- Drives a microscope's coarse focus: one turn must move the rack 15 to 30 mm, smoothly.
- Datum: the middle of its length.
- Rack: brass, 8 mm wide, module 0.5, 20 degree pressure angle, teeth slanted 20 degrees, rising to the right when the rack stands upright and is seen from the pinion. Its distance from the axis can follow the pitch circle.
- Bearings: split, 6 mm bore, from 4.3 to 13 mm on each side of the datum. They are pressed on for drag.
- Between them, the teeth have room to 4.5 mm from the axis.
- Knobs: 6 mm bores running from 13.2 to 24 mm on each side, each fixed by a 2 mm pin through its stem 16 mm from the datum.
- Load: 1 N m from one knob against the end of travel.
- The teeth must not bind on the rack when tolerances add up.
- 1,500 a year, indoors.

Fourteen teeth give a pitch circle of 0.5 × 14 / cos 20° = 7.45 mm, so a turn moves the rack 23.4 mm. The tips reach 4.2 mm from the axis, inside the 4.5 mm of room. The slant makes 14 teeth cut like 14 / cos³ 20° = 17, about where undercutting ends.

Shaft and teeth are one piece, 46 mm long. The 5.95 mm journals lie below the 6.2 mm tooth roots, so the hob runs out over them. The teeth are thinned by 0.08 mm, which keeps the shaft in its bearings and not on the rack.

At 1 N m the teeth carry 1,000 / 3.72 = 269 N, and the section at the pin hole sees about 34 MPa in torsion. C45 steel takes both. It is turned, hobbed, cross-drilled and blackened.

The model, in CadQuery:

```python
"""Pinion."""

from math import acos, atan, cos, pi, radians, sin, tan
import cadquery as cq

PLAY = 0.05
EDGE = 0.3
PIN_GRIP = 0.02
MODULE, TEETH, HELIX, PRESSURE, BACKLASH = 0.5, 14, 20, 20, 0.08
RACK_W = 8
JOURNAL_D = 6
PINION_L = 46
CROSS_PIN_D = 2
CROSS_PIN_X = 16
PITCH_D = MODULE * TEETH / cos(radians(HELIX))
TOOTH_PITCH = pi * PITCH_D / TEETH

pressure = atan(tan(radians(PRESSURE)) / cos(radians(HELIX)))
base, root, tip = PITCH_D / 2 * cos(pressure), PITCH_D / 2 - 1.25 * MODULE, PITCH_D / 2 + MODULE


def flank(r, side, tooth):
    roll = acos(min(base / r, 1))
    angle = (TOOTH_PITCH / 2 - BACKLASH) / PITCH_D + tan(pressure) - pressure - tan(roll) + roll
    angle = 2 * pi * tooth / TEETH + side * angle
    return r * cos(angle), r * sin(angle)


radii = [base + (tip - base) * (k / 4) ** 2 for k in range(5)]
wheel = cq.Workplane("XY", origin=(0, 0, -RACK_W / 2)).moveTo(*flank(root, -1, 0))
for tooth in range(TEETH):
    gap = 2 * pi * (tooth + 0.5) / TEETH
    wheel = (
        wheel.lineTo(*flank(base, -1, tooth))
        .spline([flank(r, -1, tooth) for r in radii[1:]], includeCurrent=True)
        .lineTo(*flank(tip, 1, tooth))
        .spline([flank(r, 1, tooth) for r in radii[-2::-1]], includeCurrent=True)
        .lineTo(*flank(root, 1, tooth))
        .threePointArc((root * cos(gap), root * sin(gap)), flank(root, -1, tooth + 1))
    )
twist = 360 * RACK_W * tan(radians(HELIX)) / (pi * PITCH_D)
wheel = wheel.close().twistExtrude(RACK_W, twist).rotate((0, 0, 0), (0, 0, 1), -twist / 2)

cross_pins = (
    cq.Workplane("XZ")
    .pushPoints([(0, CROSS_PIN_X), (0, -CROSS_PIN_X)])
    .circle((CROSS_PIN_D - PIN_GRIP) / 2)
    .extrude(JOURNAL_D, both=True)
)
pinion = (
    cq.Workplane("XY")
    .cylinder(PINION_L, (JOURNAL_D - PLAY) / 2)
    .edges("%CIRCLE")
    .chamfer(EDGE)
    .union(wheel)
    .cut(cross_pins)
)

result = pinion
```
